Cables run through the middle of this motor, so its shaft is a tube that also carries the magnet rotor. Zero is the mounting face, rearward positive.

- Output: 40 mm outside for a clamp hub, ending at -8.5 mm.
- Through the bore: a 32 mm cable bundle that must not chafe.
- Bearings: 40 x 52 x 7 mm, from -1.2 to 5.8 mm and from 40 to 47 mm, with inner rings 43.7 mm outside. Each needs a stop on the rotor's side.
- Rotor ring: 42.3 mm bore, from 6.22 to 39.08 mm, bonded on.
- Encoder ring: a 37.5 mm hub, 4 mm long, enters the rear end, which may reach 47.5 mm.
- Loads: 4.4 N m, and 100 N across or along the shaft at its output end, at up to 2,500 rpm.
- The rotor's air gap is 0.5 mm.
- Indoor use without oil; 400 a year.

Between a 32 mm bundle and a 40 mm journal there is room for a 35.5 mm bore and a 2.25 mm wall. Torque hardly loads such a tube: 4.4 N m gives about 1 MPa. What matters is that it runs true, so journals and hub are ground together on a mandrel. Thick 304 tube saves drilling out a solid bar, and it stays clean without a coating.

The hub is 42.275 mm, leaving 0.0125 mm a side for retaining compound. It starts at 5.8 mm, so its front face is also the front bearing's shoulder. The rotor ring slides on from the front, before that bearing, and stops against a 44 mm collar at the rear. The collar's other face stops the rear bearing.

The encoder's register leaves 1.25 mm of wall at the rear end, which carries no output torque. All edges of the bore are chamfered for the cables. That alone doesn't stop chafing: the bundle has only 1.75 mm a side, and if loose it rubs on the turning bore. It must be clamped on the shaft's axis at both ends of the motor.

The model, in build123d:

```python
"""Hollow shaft."""

from math import dist
from types import SimpleNamespace
from build123d import *

STACK_L = 26.3
POST_H = 4.8
LEAD_D = 2.1  # 18 AWG, insulated with silicone
OVERHANG = 3.28  # at each end of the stack
ROTOR_L = STACK_L + 2 * OVERHANG
YOKE_BORE = 42.3
MAGNET_L = 29
FLANGE_L = (ROTOR_L - MAGNET_L) / 2  # stops magnets and band, and keeps their field out of the front bearing and the floor
HUB_D = YOKE_BORE - 0.025  # room for retaining compound
COLLAR_D = 44  # the yoke stops against it
CASE_D = 98
EDGE, LEAD_IN = 0.3, 0.5  # chamfers
STACK_SUNK = 2.5  # the stack's rear face below the cup's rim
BEARING_W = 7
JOURNAL_FIT = 0.005  # k5, which leaves the bearings some of their C3 clearance when warm
SOLID = SimpleNamespace(
    cup_l=42.3, mouth_d=15,
    pilot_d=38.1, pilot_h=1.5, pilot_edge=0.4, mount_circle=66.67,  # NEMA 23: holes on a 47.14 square
    shaft_d=8, shaft_out=21.5, shaft_edge=0.6,
    bearing_d=22, inner_ring_d=12.1, outer_ring_bore=19.2, ball_d=4, front_bearing=2,  # bearing 608
    seat_limits=(0.007, 0.02), journal_limits=(0.001, 0.007),  # G6 and k5
    mount_tapped=6, mount_drilled=7.5,  # blind: too long a screw meets metal, not the coils
    floor=9, relief_d=19.4, relief=0.5,
    shoulder_d=11.5, collar_at=9.5,
    shaft_end=65.5, rear_mouth_d=15,  # the rear stub takes the user's encoder
    encoder_circle=46, encoder_holes=2,  # for the ears of a kit encoder of the HEDS-5500 pattern
    rear_bearing=44, boss_d=32,
    washer_d=21.5, washer_bore=18, washer_t=0.5, washer_free=1, waves=3,  # narrow, to bear on the outer ring: 72 N of preload, against 50 N of rated thrust
    end_float=0.15,  # a blow that overcomes the preload presses the wave washer flat after this
    slot_w=20, slot_at=37,  # through the whole cap
    potting_to=44.5, potting_top=7.5,  # the silicone that shuts the room at the slot's bottom
    lead_toe=10, joint_d=2.6,  # the outer leads run inward at this angle, each in a sleeve this thick
    slot_corner=3,
)
HOLLOW = SimpleNamespace(
    cup_l=38.3, mouth_d=43,
    pilot_d=72.5, pilot_h=2.5, pilot_edge=0.5, mount_circle=90,
    shaft_d=40, shaft_out=8.5, shaft_edge=0.6, shaft_bore=35.5,
    slot_w=8, slot_depth=4.5,
    lead_toe=18, joint_d=LEAD_D,  # the outer leads run inward at this angle, without a sleeve
    row_pitch=2.3, row_dip=10,  # they pass the slot's middle side by side, with 0.4 of silicone or more to each of its walls
    mount_tapped=6.5, mount_drilled=8.5,
    bearing_d=52, inner_ring_d=43.7, outer_ring_bore=49.4, ball_d=3.2, front_bearing=-1.2,  # bearing 6808
    seat_limits=(0.01, 0.029), journal_limits=(0.002, 0.013),  # G6 and k5
    floor=5, relief_d=49.6, relief=0.3,
    shaft_end=47.3, rear_mouth_d=46,
    register_d=37.5, register_l=4,  # H7, for the bonded hub of the user's encoder ring
    encoder_circle=70, encoder_holes=4,  # for the bracket of its read head, which the rear mouth centres
    rear_bearing=40, boss_d=55,
    washer_d=51.5, washer_bore=46, washer_t=0.6, washer_free=1.9, waves=4,  # 140 N of preload, against 100 N of rated thrust
    end_float=0.2,
    bay_w=13, bay_to=46.5, bay_corner=3.5,  # the leads gather in here
)
for motor in (SOLID, HOLLOW):
    motor.stack_rear = motor.cup_l - STACK_SUNK
    motor.stack_front = motor.stack_rear - STACK_L
    motor.rotor_front = motor.stack_front - OVERHANG
    motor.rotor_rear = motor.rotor_front + ROTOR_L
    motor.magnets_at = motor.rotor_front + FLANGE_L
    motor.board_at = motor.stack_rear + POST_H
    motor.washer_at = motor.rear_bearing + BEARING_W
    motor.washer_h = motor.washer_t + motor.end_float
    motor.shim_at = motor.washer_at + motor.washer_h
SOLID_X, SOLID_Y, SOLID_YAW, SOLID_ROLL = -116, 26.5, 6.5, 14
HOLLOW_ROLL = 5
SOLID.place = Pos(SOLID_X, SOLID_Y, CASE_D / 2) * Rot(Z=SOLID_YAW) * Rot(X=-90) * Rot(Z=SOLID_ROLL)
HOLLOW.place = Pos(0, 0, CASE_D / 2) * Rot(X=-90) * Rot(Z=HOLLOW_ROLL)


def chamfered(corners):
    """The points (r, z) of a turned outline; a corner given as (r, z, size) is chamfered."""
    points = []
    for k, (r, z, *size) in enumerate(corners):
        if not size:
            points.append((r, z))
            continue
        for toward in (corners[k - 1], corners[(k + 1) % len(corners)]):
            share = size[0] / dist((r, z), toward[:2])
            points.append((r + (toward[0] - r) * share, z + (toward[1] - z) * share))
    return points


def section(corners):
    """The sketch that is revolved about z."""
    with BuildSketch(Plane.XZ) as sketch:
        Polygon(*chamfered(corners), align=None)
    return sketch.sketch


def ring_section(bore, d, z0, z1, inside=0, outside=0):
    """The section of a ring, with its inside and outside edges chamfered."""
    corners = [(bore / 2, z0, inside), (d / 2, z0, outside), (d / 2, z1, outside), (bore / 2, z1, inside)]
    return section([corner if corner[2] else corner[:2] for corner in corners])


def journals(m):
    """From where to where the shaft is tight in its bearings; its ends are h6, and let them pass."""
    return [(m.front_bearing, m.front_bearing + BEARING_W), (m.rear_bearing, min(m.rear_bearing + BEARING_W, m.shaft_end - LEAD_IN))]


def hollow_shaft_front():
    """From the output end to the collar."""
    m = HOLLOW
    shoulder = m.front_bearing + BEARING_W
    return [(m.shaft_d / 2, -m.shaft_out, m.shaft_edge), (m.shaft_d / 2, shoulder), (HUB_D / 2, shoulder, EDGE), (HUB_D / 2, m.rotor_rear), (COLLAR_D / 2, m.rotor_rear)]


def hollow_shaft_rear():
    """From the collar to the rear end."""
    m = HOLLOW
    return [(COLLAR_D / 2, m.rear_bearing, EDGE), (m.shaft_d / 2, m.rear_bearing), (m.shaft_d / 2, m.shaft_end, LEAD_IN)]


def hollow_shaft_register():
    """From the rear end into the bore; its edges are broken for the hub, and for the cables that pass through."""
    m = HOLLOW
    bottom = m.shaft_end - m.register_l
    return [(m.register_d / 2, m.shaft_end, EDGE), (m.register_d / 2, bottom), (m.shaft_bore / 2, bottom, EDGE)]


m = HOLLOW
with BuildPart() as shaft:
    revolve(section([(m.shaft_bore / 2, -m.shaft_out, EDGE), *hollow_shaft_front(), *hollow_shaft_rear(), *hollow_shaft_register()]), Axis.Z)
    for low, high in journals(m):
        revolve(ring_section(m.shaft_d - 2 * EDGE, m.shaft_d + JOURNAL_FIT, low, high), Axis.Z)

result = shaft.part
```
